- Stops solder on a circuit board from touching the metal end of a small motor, which stands 0.9 mm from the board.
- Motor end: 17 mm across with a 0.2 edge chamfer. Datum: its axis.
- Three pins of 0.8 dia at x 3.5, y -4.6, 0 and 4.6.
- Five pins of 0.45 dia at x -6, y -3, -1.5, 0, 1.5 and 3.
- The 1.2 mm rotor shaft ends flush in the middle and turns at 39,200 rpm; nothing may touch it.
- All pins are straight and pass on into the board.
- Up to 90 C. 3,000 a year.

With only 0.9 mm between motor and board, the insulation has to be a film: self-adhesive polyester, 0.1 thick, stuck to the motor before it goes in.

The disc is 16.4 across, just inside the 16.6 flat that the edge chamfer leaves, so its rim does not lift. Pin holes are 0.25 larger than their pins, 1.05 and 0.7, so the film drops over all eight at once. The middle hole is 2.0, which keeps the film 0.4 away from the turning shaft.

The 0.7 holes stand 1.5 apart, with 0.8 of film between them. That is too fine for a steel-rule die, so a laser cuts holes and outline together. It also needs no tool at this volume.

CAD program (build123d, mm):

```python
"""Motor insulator. It keeps the board's solder off the motor's can."""

from build123d import *

FILM = 0.1
MOTOR_FILM_D, MOTOR_FILM_BORE = 16.4, 2
PHASE_X, PHASE_PITCH, PHASE_PIN = 3.5, 4.6, 0.8  # from the motor's axis
HALL_X, HALL_PITCH, HALL_PIN = -6, 1.5, 0.45
PIN_PLAY = 0.25
PHASE_PINS = [(PHASE_X, k * PHASE_PITCH) for k in (1, 0, -1)]
HALL_PINS = [(HALL_X, k * HALL_PITCH) for k in (2, 1, 0, -1, -2)]
MOTOR_FILM_HOLES = [((0, 0), MOTOR_FILM_BORE), *((at, PHASE_PIN + PIN_PLAY) for at in PHASE_PINS), *((at, HALL_PIN + PIN_PLAY) for at in HALL_PINS)]

with BuildPart() as film:
    with BuildSketch():
        Circle(MOTOR_FILM_D / 2)
        for at, d in MOTOR_FILM_HOLES:
            with Locations(at):
                Circle(d / 2, mode=Mode.SUBTRACT)
    extrude(amount=FILM)

result = film.part
```
